In a magnetic coupling, eight arc magnets face inward, north and south in turn. This part closes their flux on the outside and sets their spacing.
- Magnets: 45 mm long, 40 mm outside diameter, 35.7 mm inside, each 40° of arc. Their front ends are the datum.
- Rotor shell round the part: 44 mm bore, with a step 47 mm behind the datum. The part is bonded in.
- Stainless steel liner inside the magnets: 35.6 mm outside diameter, with a 43.95 mm flange that lies against the part's front end, at the datum.
- Greatest torque is 5.2 N m, when the coupling slips. Running speed is 2,000 r/min.
- Magnets are slid in endways and bonded, and resin is then poured round them.
- The chamber is sealed, but seawater is only an O-ring away.
- Total needed: 350 a year.

Flux has to cross from pole to pole behind the magnets, so the part must be magnetic steel and as thick as the room allows. Plain S235 does it cheaply. An outside of 43.94 mm leaves a glue film in the shell. The magnet seats lie at 40.2 mm, so 1.87 mm of steel remains behind each magnet.

Eight magnets of 40° leave 5° between neighbours. I leave a rib in each gap and make the seats 40.5° wide, so the magnets space themselves and can't creep while the glue sets. The ribs stand 0.7 mm high, to a 38.8 mm bore. At slip each magnet pushes with about 33 N on some 27 mm² of rib, 1.2 MPa.

The section is the same all along its 47 mm, so after turning from tube the seats are broached straight through. Nickel plating guards the steel if damp gets in.

CAD program (build123d, mm):

```python
"""Back iron."""

import math
from build123d import *

GLUE = 0.06  # on the diameter of a bonded seat
LEAD_IN = 0.3
COUPLING_POLES = 8
IRON_SEAT_ARC = 40.5
IRON_BORE = 40.2
IRON_RIB_BORE = 38.8
IRON_L = 47
LINER_D = 35.6
SHELL_BORE = 44


def C(size=LEAD_IN):
    """A chamfer on a corner of a section."""
    return chamfer, size


def corner_near(sketch, x, y):
    return min(sketch.vertices(), key=lambda v: math.hypot(v.X - x, v.Y - y))


def section(*corners):
    """The half section of a turned piece. Each corner is (diameter, z), with C() if it is broken."""
    with BuildSketch(Plane.XZ) as half:
        Polygon(*[(d / 2, z) for d, z, *_ in corners], align=None)
        for d, z, *broken in corners:
            for operation, size in broken:
                operation(corner_near(half, d / 2, z), size)
    return half.sketch


def ring_section(bore, outside, length, start=0, edge=0):
    broken = [C(edge)] if edge else []
    return section((bore, start, *broken), (outside, start, *broken), (outside, start + length, *broken), (bore, start + length, *broken))


def sector(inside_d, outside_d, arc):
    """A part of a ring, about +x."""
    with BuildSketch() as shape:
        Polygon((0, 0), polar(outside_d, -arc / 2), polar(outside_d, arc / 2), align=None)
        Circle(outside_d / 2, mode=Mode.INTERSECT)
        Circle(inside_d / 2, mode=Mode.SUBTRACT)
    return shape.sketch


def polar(radius, angle):
    return radius * math.cos(math.radians(angle)), radius * math.sin(math.radians(angle))


def iron_hollow():
    with BuildSketch() as hollow:
        Circle(IRON_RIB_BORE / 2)
        with PolarLocations(0, COUPLING_POLES):
            add(sector(LINER_D, IRON_BORE, IRON_SEAT_ARC))
    return hollow.sketch


with BuildPart() as iron:
    revolve(ring_section(IRON_RIB_BORE, SHELL_BORE - GLUE, IRON_L, edge=LEAD_IN), Axis.Z)
    extrude(iron_hollow(), IRON_L, dir=(0, 0, 1), mode=Mode.SUBTRACT)

result = iron.part
```
